The flooded fairing between an underwater vehicle's 120 mm shell and its 73.4 mm neck has to guide the flow at 6 knots and clear four swinging fins; 100 a year, with no budget for moulds. Counted aft from the flange that it screws to (four M3 on radius 55.5 at 67.5°), the shell's 117 mm rebate surrounds its first 4 mm, the 5.5 mm heads of four other M3 screws stand 3.5 mm out of the flange on radius 54 at 22.5°, a 65 mm motor housing ends at 109 and the neck starts at 111; the housing within reaches radius 46 back to 9 and 43 to 69, with 40 mm wide fin seats up to radius 45 at 48, and the motor's flange radius 40 to 73. Four fin shafts with 12.8 mm heads come through at 48, every 90° from 0°, and the fin roots run straight from radius 62 at 5 to radius 45.5 at 96.5 and turn 30° each way, while a 16 mm anode at 19 and 180° must be changed from outside.

With no mould to pay for, PA12 powder printing suits a hollow shell with holes on several sides. It is sanded and painted.

The outside is one arc from 119.6 to 73.6 mm, so it meets shell and neck with small steps. It stays about 1.3 mm under the fins at neutral and 1 mm at full travel, which covers printing tolerance and paint. The wall is about 2.5 mm; water fills the inside, so it bears no depth pressure.

A thin lip enters the shell's rebate and centres the front; at 1.2 mm it clears the screw heads on the flange by 0.35 mm. At the back a 65.4 mm ring slides over the motor housing, so four screws at the front are enough. Their heads sink into 6.5 mm scoops with bosses behind them. The shafts pass 14.5 mm holes, and an 18 mm window shows the anode. The fin at 180° lies across this window at neutral; turned its full 30°, it lets the anode out with about 1 mm to spare.

The model, in FreeCAD:

```python
"""Cone."""

import math

import FreeCAD as App
import Part
from FreeCAD import Vector

CLEAR = {3: 3.4}
HULL_D = 124
SPIGOT_L = 19.5
COLLAR_L = 5
SHELL_AT = SPIGOT_L + COLLAR_L
SHELL_L = 133.5
REBATE_D = 117
REBATE_L = 10
HOUSING_AT = SHELL_AT + SHELL_L - REBATE_L
HOUSING_FLANGE_T = 6
ANODE_AT = 173
ANODE_CLOCK = 180
ANODE_WINDOW = 18
FINS, FIN_AT = 4, 202
MOTOR_D = 65
CONE_AT = HOUSING_AT + HOUSING_FLANGE_T
CONE_SKIN = ((119.6, 158.3), (104.4, 205), (73.6, 264.6))  # (diameter, station), one arc; the flange, where the part has its origin, is at station 154
CONE_WALL, PRINT_PLAY = 2.5, 0.4
CONE_SCREW_R, CONE_SCREW_CLOCK, SCOOP_D, SCOOP_FLOOR, CONE_HOLE = 55.5, 67.5, 6.5, 11, 14.5
AFT = Vector(0, 0, 1)


def around(count, r, z=0, clock=0):
    """Points on a bolt circle."""
    angles = [math.radians(clock + k * 360 / count) for k in range(count)]
    return [Vector(r * math.cos(a), r * math.sin(a), z) for a in angles]


def through(d, depth, place, out):
    """A hole's tool, from just above the place to just below the depth; out points out of the metal."""
    return Part.makeCylinder(d / 2, depth + 1, place - out * (depth + 0.5), out)


def radial(d, depth, count, r, z, clock=0):
    """Tools for holes round the axis, each square to it."""
    return [through(d, depth, p, Vector(p.x, p.y, 0).normalize()) for p in around(count, r, z, clock)]


def turned(arc, line):
    """Solid of revolution about Z from (radius, z) points: an arc through three, closed by a polyline."""
    curve = Part.Arc(*[Vector(r, 0, z) for r, z in arc]).toShape()
    sides = Part.makePolygon([Vector(r, 0, z) for r, z in line])
    profile = Part.Face(Part.Wire([curve] + sides.Edges))
    return profile.revolve(Vector(0, 0, 0), AFT, 360)


CONE_HOLES = around(4, CONE_SCREW_R, SCOOP_FLOOR, CONE_SCREW_CLOCK)

skin = [(d / 2, z - CONE_AT) for d, z in CONE_SKIN]
lip, end, seat = (REBATE_D - PRINT_PLAY) / 2, skin[-1][1], (MOTOR_D + PRINT_PLAY) / 2
room = [(lip - 1.2, 4), (skin[1][0] - CONE_WALL, skin[1][1]), (skin[2][0] - 0.8, end - 6)]

whole = turned(skin, [skin[-1], (0, end), (0, 0), (lip, 0), (lip, skin[0][1]), skin[0]])

hollow = turned(room, [room[-1], (seat, end - 4), (seat, end), (0, end), (0, 0), (room[0][0], 0), room[0]])
for p in around(4, CONE_SCREW_R, 0, CONE_SCREW_CLOCK):
    hollow = hollow.cut(Part.makeCylinder(SCOOP_D / 2 + 2, end / 2, p))  # bosses behind the scoops

holes = [Part.makeCylinder(SCOOP_D / 2, end / 2, p) for p in CONE_HOLES]
holes += [through(CLEAR[3], SCOOP_FLOOR, p, AFT) for p in CONE_HOLES]
holes += radial(CONE_HOLE, 15, FINS, HULL_D / 2, FIN_AT - CONE_AT)
holes += radial(ANODE_WINDOW, 15, 1, HULL_D / 2, ANODE_AT - CONE_AT, ANODE_CLOCK)  # the anode is seen and changed here

cone = whole.cut(hollow)
for hole in holes:
    cone = cone.cut(hole)

result = cone.removeSplitter()
Part.show(result)
```
